Three drives of a robot arm need a housing, 3,000 a year, that holds a 70 mm stator (2.3 N m peak) behind a torque sensor and must pass through a 108 mm bore. With the sensor's joint face as datum and sizes measured back from it, the sensor brings an 88 mm pilot 1.5 mm deep and twelve M4 screws on a 99 mm circle, starting at 10 degrees (all angles run counterclockwise, seen from the sensor); the stator's core lies from 10.5 to 23.5 mm and its coils from 6 to 28 mm, with 47 mm free inside them; a 30 x 42 x 7 bearing that takes thrust lies from 28 to 35 mm. A 0.9 N m brake with a 52 mm recess, 1 mm deep, sits at 34 mm on three M3 screws on a 61 mm circle at 30, 150 and 270 degrees and covers the bearing, while a 12 mm wide board tab, with a plug behind it, leaves sideways at 145 degrees and the motor's lead leaves to the rear at 180.

Stator and bearing must share one axis to keep the air gap even, so I turn both seats in one piece of 6061. It also carries the motor's heat outward. The wall round the stator is 3 mm, which makes the body 76 mm across. A flange of 107 mm, 7.5 mm thick, takes the twelve screws and still passes the 108 mm bore.

The stator is bonded in against a 0.8 mm ledge at 23.5 mm. The floor lies 1 mm behind the coils and is 5 mm thick, all of it thread for the brake's M3 screws.

The bearing goes in from the rear against a 1 mm lip, and the brake then shuts it in, so thrust is held both ways without another ring. To fit the bearing without lengthening the drive, its boss rises 2 mm above the floor into the free space inside the coils.

A rear spigot, 1 mm high, centres the brake. A 13.5 mm notch lets the board's tab out through the flange, and a 7 mm hole takes the motor's lead.

CAD program (CadQuery, mm):

```python
"""Motor housing 70. The sensor's joint face, from which the brief measures, lies at z = -25.5; the rear points to -z."""

import cadquery as cq

PLAY = 0.5
FIT = 0.02
SNUG = 0.004  # clearance a side where the bearing slips into its seat
SENSOR_AT = 145
MOTOR_WALL = 3

spigot_r, chamber_r = 54, 44
sensor_foot, sensor_step = -27, 1.5
rear_bearing = (21, 7)
motor_flange = -33
stator_top, stator_foot, winding, motor_back = -31.5, -53.5, 4.5, -59.5
brake_r = 26
lead_r, lead_hole = 30.5, 7
tab = 12
stack, stack_clearance = (12, 49.5, 15), 4.5
brake, brake_screw = (3, 30.5, 30), 3
stator = 70

bore, top, rim, ledge = stator / 2, sensor_foot + sensor_step, spigot_r - PLAY, stator_foot + winding
floor = stator_foot - 1
# Foot and top of the motor's fixed bearing, which takes thrust both ways.
back, front = motor_back - 1, motor_back - 1 + rear_bearing[1]
# Radius and top of what stands round the fixed bearing, inside the end turns.
boss, lip = rear_bearing[0] + 2, front + 1
seat_r = rear_bearing[0] + SNUG
spigot, wall = brake_r - FIT, bore + MOTOR_WALL


def lead_notch(radius, width, angle, depth):
    """A notch from that radius out through the rim."""
    return (
        cq.Workplane("XY")
        .transformed(rotate=(0, 0, angle))
        .center(radius + 20, 0)
        .rect(40, width)
        .extrude(depth)
        .edges("|Z")
        .fillet(2.7)
    )


def drill(pattern, z, d, depth, turn=0):
    """The holes of a bolt circle, down from the face at z."""
    count, radius, first = pattern
    return (
        cq.Workplane("XY", origin=(0, 0, z))
        .polarArray(radius, first + turn, 360, count)
        .circle(d / 2)
        .extrude(-depth)
    )


part = (
    cq.Workplane("XZ")
    .polyline([
        (seat_r, back + 0.3), (seat_r + 0.3, back),
        (spigot - 0.3, back), (spigot, back + 0.3),
        (spigot, motor_back),
        (wall - 1, motor_back), (wall, motor_back + 1),
        (wall, motor_flange),
        (rim - 0.4, motor_flange), (rim, motor_flange + 0.4),
        (rim, top - 0.3), (rim - 0.3, top),
        (chamber_r + 0.3, top), (chamber_r, top - 0.3),
        (chamber_r, stator_top + PLAY),
        (bore + 0.5, stator_top + PLAY), (bore, stator_top + PLAY - 0.5),
        (bore, ledge), (bore - 0.8, ledge),
        (bore - 0.8, floor), (boss, floor),
        (boss, lip), (rear_bearing[0] - 1, lip),
        (rear_bearing[0] - 1, front), (seat_r, front),
    ])
    .close()
    .revolve(360, (0, 0, 0), (0, 1, 0))
)

# The way of the sensor board's tab, and of its plug
part = part.cut(lead_notch(chamber_r - 5, tab + 1.5, SENSOR_AT, stator_top + PLAY))
part = part.cut(lead_notch(stack[1] - 3.5, tab + 1.5, SENSOR_AT, motor_flange))

part = part.cut(drill(stack, top, stack_clearance, top - motor_flange, turn=SENSOR_AT))
part = part.cut(drill(brake, floor, brake_screw, floor - motor_back))
part = part.cut(drill((1, lead_r, 180), floor, lead_hole, floor - motor_back))

result = part
```
